Exhaust gas at up to 950 °C drives this wheel, which turns a small turbocharger's shaft at 200,000 rpm and gives it 16 kW. It is welded to the shaft on a 9.5 mm round face, the datum, where the shaft offers a 5 mm centring hole 2.8 mm deep.

The turbine housing fixes the blade tips: 37 mm across at an inlet about 7 mm wide, 33 mm at the outlet. The wheel's back lies 1.3 mm from the datum; a fixed heat shield with an 11.6 mm hole stands 0.9 mm behind it. The wheel may reach 23 mm from the datum toward the outlet. Seen from the outlet it turns clockwise. A mechanic must hold it there with an 8 mm ring spanner against 2.8 N m. 20,000 are needed a year.

Twisted blades on a solid hub can't be turned from bar at this volume, so the wheel is investment cast, in stainless steel 316, which welds readily to the shaft. The price is hot strength. At the outlet an untapered blade would pull with about 420 MPa at its root, far more than 316 bears at red heat. As specified the wheel misses its temperature and speed, and it needs a cast nickel superalloy before engine use.

To keep that pull down, the eleven blades taper from between 1.5 and 1.9 mm at the hub to about 1.1 mm at the tip, with 0.5 mm root fillets. The outlet edges are turned across the leaning blades, which leaves them sharp.

A 4.99 mm pilot, 1.2 mm long, centres the wheel in the shaft and leaves a pocket behind it that slows heat. The nose has twelve points for the spanner and a centre hole for grinding.

As cast and turned, the wheel isn't balanced well enough for 200,000 rpm. So after welding, and before it runs, each one is balanced on its shaft by grinding its nose and its back, at most 0.4 mm deep, until no more than 0.05 g mm is left in either plane; that still pulls with 22 N. A wheel that would need a deeper cut is scrapped. Balancing the loose wheel won't do: the pilot's play lets it sit 0.005 mm off centre, which alone makes over 0.1 g mm. These cuts differ from wheel to wheel and aren't drawn.

The model, in FreeCAD:

```python
"""Turbine wheel. Its nose ends at z = 0, on the outlet side; the datum, the weld face, is at z = 20.3, toward the shaft."""

import math
import FreeCAD as App
import Part
from FreeCAD import Vector

TURBINE_BACK_Z = 19
WELD_Z = 20.3
LAND_D = 9.5
NOSE_CENTRE_D = 2.5
PILOT_D = 5
PILOT_PLAY = 0.01
PILOT_L = 1.2
TURBINE_D, EXDUCER_D, TURBINE_BLADES, TURBINE_START, TURBINE_INLET_Z, TURBINE_RIM, ROOT_R = 37, 33, 11, 4, 11.4, 0.7, 0.5
TURBINE_NOSE_D, TURBINE_NOSE_AF, TURBINE_NOSE_H = 8.8, 8, 3.8
TURBINE_ROWS = [(5.5, -31.5, 0, 1.6, 0.95), (7.2, -21.5, 0, 1.7, 0.95), (9.3, -13.5, 0, 1.9, 0.95), (12, -9.3, 0, 2.2, 1),
                (15, -8.2, 0, 2.3, 1), (18.8, -9.5, 0, 2.3, 1)]
TRAILING_EDGE = [(5.2, 4.2), (5.6, 5.2), (6.5, 5.8)]  # turned across the leaning blades, which leaves them sharp
TURBINE_HUB = [(4.8, TURBINE_NOSE_H), (5.6, 8.5), (7.5, 13), (11, 16.3), (15, 17.9), (TURBINE_D / 2, TURBINE_BACK_Z - TURBINE_RIM), (TURBINE_D / 2 + 3.5, 18.4)]
PILOT_R = (PILOT_D - PILOT_PLAY) / 2
TURBINE_BOSS = [(PILOT_R - 0.2, WELD_Z + PILOT_L), (PILOT_R, WELD_Z + PILOT_L - 0.2), (PILOT_R, WELD_Z), (LAND_D / 2, WELD_Z),
                (LAND_D / 2, TURBINE_BACK_Z + 0.5), (LAND_D / 2 + 0.5, TURBINE_BACK_Z)]
ORIGIN, AXIS = Vector(0, 0, 0), Vector(0, 0, 1)


def blade(rows, reach):
    """A twisted, tapering blade, lofted through straight sections that stand square to it."""
    sections = []
    for k, (z, heading, offset, inner, outer) in enumerate(rows):
        below, above = rows[max(k - 1, 0)], rows[min(k + 1, len(rows) - 1)]
        twist, drift = math.radians(above[1] - below[1]) / (above[0] - below[0]), (above[2] - below[2]) / (above[0] - below[0])
        root_lean, lean = (math.atan(s * twist + drift) for s in (5, 0.7 * reach))
        root, tip = inner / 2 / math.cos(lean - root_lean), outer / 2
        place = App.Placement(ORIGIN, App.Rotation(AXIS, heading)) * App.Placement(
            Vector(0, offset, z), App.Rotation(Vector(1, 0, 0), -math.degrees(lean))
        )
        corners = [(3, -root, 0), (reach, -tip, 0), (reach, tip, 0), (3, root, 0)]
        points = [place.multVec(Vector(*p)) for p in corners]
        sections.append(Part.makePolygon(points + points[:1]))
    return Part.makeLoft(sections, True, False, False, 8)


def in_xz(points):
    """Points (radius, z) as vectors in the XZ plane."""
    return [Vector(r, 0, z) for r, z in points]


def turned(edges):
    """The solid that a closed outline in the XZ plane sweeps around the Z axis."""
    return Part.Face(Part.Wire(edges)).revolve(ORIGIN, AXIS, 360)


# Hub and blades, before the tips and the back are cut.
hub_curve = Part.BSplineCurve()
hub_curve.interpolate(in_xz(TURBINE_HUB))
hub_lines = Part.makePolygon(in_xz([
    TURBINE_HUB[-1],
    (TURBINE_HUB[-1][0], WELD_Z + 3),
    (0, WELD_Z + 3),
    (0, 0),
    (TURBINE_NOSE_D / 2, 0),
    (TURBINE_NOSE_D / 2, TURBINE_NOSE_H - 0.3),
    TURBINE_HUB[0],
]))
hub = turned([hub_curve.toShape()] + hub_lines.Edges)
one_blade = blade(TURBINE_ROWS, TURBINE_D / 2 + 1)
blades = [
    one_blade.rotated(ORIGIN, AXIS, TURBINE_START + k * 360 / TURBINE_BLADES)
    for k in range(TURBINE_BLADES)
]
wheel = hub.fuse(blades)

# blade roots: the curved edges of the hub's face, without its seam in the XZ plane
roots = [
    e
    for f in wheel.Faces
    if isinstance(f.Surface, Part.SurfaceOfRevolution)
    for e in f.Edges
    if isinstance(e.Curve, Part.BSplineCurve) and abs(e.CenterOfMass.y) > 1e-4
]
wheel = wheel.makeFillet(ROOT_R, roots)

# twelve points, for an 8 mm ring spanner
corner_r = TURBINE_NOSE_AF / 2 / math.cos(math.pi / 6)
corners = [Vector(corner_r * math.cos(k * math.pi / 3), corner_r * math.sin(k * math.pi / 3), 0) for k in range(6)]
hexagon = Part.Face(Part.makePolygon(corners + corners[:1])).extrude(Vector(0, 0, TURBINE_NOSE_H - 0.5))
around_nose = (
    Part.makeCylinder(TURBINE_NOSE_D, TURBINE_NOSE_H - 0.5)
    .cut(hexagon)
    .cut(hexagon.rotated(ORIGIN, AXIS, 30))
)
wheel = wheel.cut(around_nose)

# The line of the blade tips, from outlet to inlet, then the back and the boss.
arc_start = Vector(EXDUCER_D / 2, 0, TURBINE_INLET_Z - 3.6)
arc_end = Vector(TURBINE_D / 2, 0, TURBINE_INLET_Z)
chord = arc_end - arc_start
arc_r = chord.Length ** 2 / (2 * chord.x)  # the arc leaves the exducer's line parallel to the axis
half_turn = math.atan2(chord.x, chord.z)
arc_middle = arc_start + Vector(arc_r * (1 - math.cos(half_turn)), 0, arc_r * math.sin(half_turn))
envelope_lines = Part.makePolygon(
    [arc_end]
    + in_xz([
        (TURBINE_D / 2, TURBINE_BACK_Z),
        *TURBINE_BOSS[::-1],
        (0, WELD_Z + PILOT_L),
        (0, 0),
        (EXDUCER_D / 2, 0),
    ])
    + [arc_start]
)
envelope = turned([Part.Arc(arc_start, arc_middle, arc_end).toShape()] + envelope_lines.Edges)
trailing_cut = turned(Part.makePolygon(in_xz([
    (TURBINE_D, 0),
    (TURBINE_D, TRAILING_EDGE[-1][1]),
    *TRAILING_EDGE[::-1],
    (TRAILING_EDGE[0][0], 0),
    (TURBINE_D, 0),
])).Edges)
nose_centre = Part.makeCone(NOSE_CENTRE_D / 2, 0, NOSE_CENTRE_D / 2 * math.sqrt(3))

# Balancing on the shaft grinds nose and back, at most 0.4 mm deep; these cuts differ from wheel to wheel and aren't drawn.
result = wheel.common(envelope).cut(trailing_cut).cut(nose_centre)
Part.show(result)
```
